Welders clamp work of up to 1,200 kg on this round top, 1,200 mm across, which turns and tilts to 120°. They use M20 T-bolts to DIN 787, with a 35 mm square head and a 22 mm neck, and want to clamp anywhere from 250 to 500 mm from the centre. From the table's axis, a steel ring from 264 to 381 mm radius is welded underneath, with six grooves for the bolt heads at 60°. Under the ring lies the bearing, whose eighteen M12 screws stand on a 585 mm circle, the first 10° from a groove, and are driven from above. A hoop of 565 mm inside radius is welded under the edge. At worst 9 kN stands on one foot 500 mm from the axis. Spatter falls on it daily. Sixty are built a year.

The worst foot stands 119 mm outside the ring and bends the top with 9 x 0.119 = 1.07 kN·m. Over a strip about 220 mm wide, 24 mm of S235 sees 51 MPa, without counting the hoop.

Six slots, 22 mm wide, run over the grooves from 230 to 535 mm radius. Each ends in a 52 mm eye: a 35 mm square head measures 49.5 mm across its corners and drops straight in. The eye stays 4 mm inside the hoop.

The bearing screws are sunk 13 mm, which leaves 11 mm under their heads and a clear surface. Standing 10° from the slots, they keep about 30 mm of steel between counterbore and slot.

The blank is plasma-cut with stock on its face and edges. It is welded to its ring and hoop and stress relieved before finishing, since welding would pull a finished face out of flat. There is a 50 mm hole in the centre.

The model, in CadQuery:

```python
"""Table plate."""

import cadquery as cq

RING_OUTER_PCD = 585
RING_BOLTS = 18
RING_BOLT_START = 180 / RING_BOLTS
TABLE_D = 1200
TABLE_T = 24
TABLE_HOLE = 50
SLOTS, SLOT_W, SLOT_FROM, SLOT_TO = 6, 22, 230, 535  # with the grooves in the ring welded underneath they are T-slots DIN 650, size 22
SLOT_EYE = 52  # passes the 35 square head of a T-bolt DIN 787 M20 x 22
TABLE_EDGE = 1.5  # chamfer
CLEAR = {4: 4.5, 5: 5.5, 6: 6.6, 8: 9, 10: 11, 12: 13.5, 16: 17.5}
SINK = {4: (8, 4.5), 8: (15, 8.5), 10: (18, 11), 12: (20, 13)}  # counterbores: diameter, depth

plate = (
    cq.Workplane("XY")
    .circle(TABLE_D / 2)
    .extrude(TABLE_T)
    .faces(">Z")
    .edges()
    .chamfer(TABLE_EDGE)
    .faces(">Z")
    .workplane()
    .hole(TABLE_HOLE)
    .polarArray((SLOT_FROM + SLOT_TO) / 2, 0, 360, SLOTS)
    .slot2D(SLOT_TO - SLOT_FROM, SLOT_W)
    .cutThruAll()
    .polarArray(SLOT_TO, 0, 360, SLOTS)
    .circle(SLOT_EYE / 2)  # a T-bolt's head drops in here; the slot holds its neck from turning
    .cutThruAll()
    .polarArray(RING_OUTER_PCD / 2, RING_BOLT_START, 360, RING_BOLTS)
    .cboreHole(CLEAR[12], *SINK[12])
)

result = plate
```
